This part joins a bought model-car wheel to the two ball bearings it runs in. Distances count inward from the bottom of the wheel's hexagon socket, in mm.
- Socket: 12.1 across flats, 4 deep, its corners rounded to 1.6. An M4 × 8 screw comes through 3 of rim from outside.
- Outer bearing: its face lies at 10.6, bore 5, inner ring 6.5 outside. Its fixed flange, 11.6 across, is level with that ring and must not be touched. Between the two, out to 8.8 across, a shield lies 0.2 deeper.
- Bearings and the spacer between them stack to 24.7. An M5 lock nut, 6.2 high, then clamps the stack.
- Load: 69 N across the axis at 8.
- Dry indoor use, 120 pieces a year.

The wheel needs a 12 mm hexagon, so I start from 12 mm hexagon bar in 303 stainless and turn the rest. A full hexagon is 13.9 over its corners, while the socket's rounded corners leave about 13.5. The first 5 mm is therefore turned down to 13.2.

The hexagon is 10 long. Clamped straight against the bearing it would rub on the fixed flange, so a 7 mm collar, 0.6 long, stands between them and bears on the inner ring. The journal is 4.98, to slide through both bearings, and the axle is 43 long overall. The M5 thread covers the last 8.5 mm and starts just inside the stack, so the nut can clamp fully.

At the outer bearing, 69 × 4.6 / 12.1 mm³ is 26 MPa. The M4 hole ends inside the hexagon and doesn't weaken the journal.

CAD program (FreeCAD, mm):

```python
"""Stub axle."""

import math

import FreeCAD as App
import Part
from FreeCAD import Vector

DOWN = Vector(0, 0, -1)
M3, M4, M5 = 3, 4, 5
PITCH = {M3: 0.5, M4: 0.7, M5: 0.8}
LEAD_IN = 0.3
DRILL_POINT = 0.3  # height of a 118 degree point, per diameter
FRONT_TRACK = 181
TYRE_W = 25
RIM_FLANGE = 1.5
RIM_DISC = 7
HEX_AF = 12
HEX_DEEP = 4
HEX_TIP_D, HEX_TIP_L = 13.2, 5  # corners turned off where the hexagon enters the rim
RIM_FACE = TYRE_W / 2 - RIM_FLANGE
HUB_FACE = RIM_FACE - RIM_DISC + HEX_DEEP
KINGPIN_Y = 70
KNUCKLE_NOSE = 17
BEARING_FLANGE = 0.8
JOURNAL_D = 4.98
SLEEVE_D = 7
SLEEVE_OVER = 0.1  # the axle nut clamps the inner rings only, and the outer bearing's flange stands off by this
STUB_HEX_L = 10
STUB_L = 43
STUB_TAP = 6.2
STUB_DRILL = 7.5
STUB_SHOULDER = FRONT_TRACK / 2 + HUB_FACE - KINGPIN_Y - KNUCKLE_NOSE - SLEEVE_OVER - BEARING_FLANGE


def turned(points):
    """Solid of revolution about Z from (radius, z) points."""
    # the profile stands on +Y, so that the seam misses the hexagon's corners
    outline = [Vector(0, r, z) for r, z in points]
    face = Part.Face(Part.makePolygon(outline + outline[:1]))
    return face.revolve(Vector(0, 0, 0), Vector(0, 0, 1), 360)


def tapped_hole(d, thread, drill):
    """A blind tapped hole from z = 0 downward, with its lead-in and the drill's point."""
    core = d - PITCH[d]
    return turned([(0, 0), (d / 2 + LEAD_IN, 0), (d / 2, -LEAD_IN), (d / 2, -thread), (core / 2, -thread), (core / 2, -drill), (0, -drill - DRILL_POINT * core)])


def hexagon_hub(length):
    """Hexagon bar from z = 0 downward, with its corners turned off at the wheel's end."""
    radius = HEX_AF / math.sqrt(3)
    corners = [Vector(radius * math.cos(math.radians(a)), radius * math.sin(math.radians(a)), 0) for a in range(0, 360, 60)]
    bar = Part.Face(Part.makePolygon(corners + corners[:1])).extrude(DOWN * length)
    return bar.cut(turned([(HEX_AF / 2 - LEAD_IN, 0), (HEX_TIP_D / 2, HEX_AF / 2 - LEAD_IN - HEX_TIP_D / 2), (HEX_TIP_D / 2, -HEX_TIP_L), (HEX_AF, HEX_TIP_D / 2 - HEX_AF - HEX_TIP_L), (HEX_AF, 0)]))


hub, hole = hexagon_hub(STUB_HEX_L), tapped_hole(M4, STUB_TAP, STUB_DRILL)
hub_end = Vector(0, 0, -STUB_HEX_L)
sleeve = Part.makeCylinder(SLEEVE_D / 2, STUB_SHOULDER - STUB_HEX_L, hub_end, DOWN)  # bears on the inner ring only
journal = Part.makeCylinder(JOURNAL_D / 2, STUB_L - STUB_HEX_L, hub_end, DOWN)  # journal, M5 at its end
journal = journal.makeChamfer(2 * LEAD_IN, [e for e in journal.Edges if abs(e.CenterOfMass.z + STUB_L) < 0.001])
axle = hub.multiFuse([sleeve, journal]).cut(hole).removeSplitter()

result = axle
Part.show(result)
```
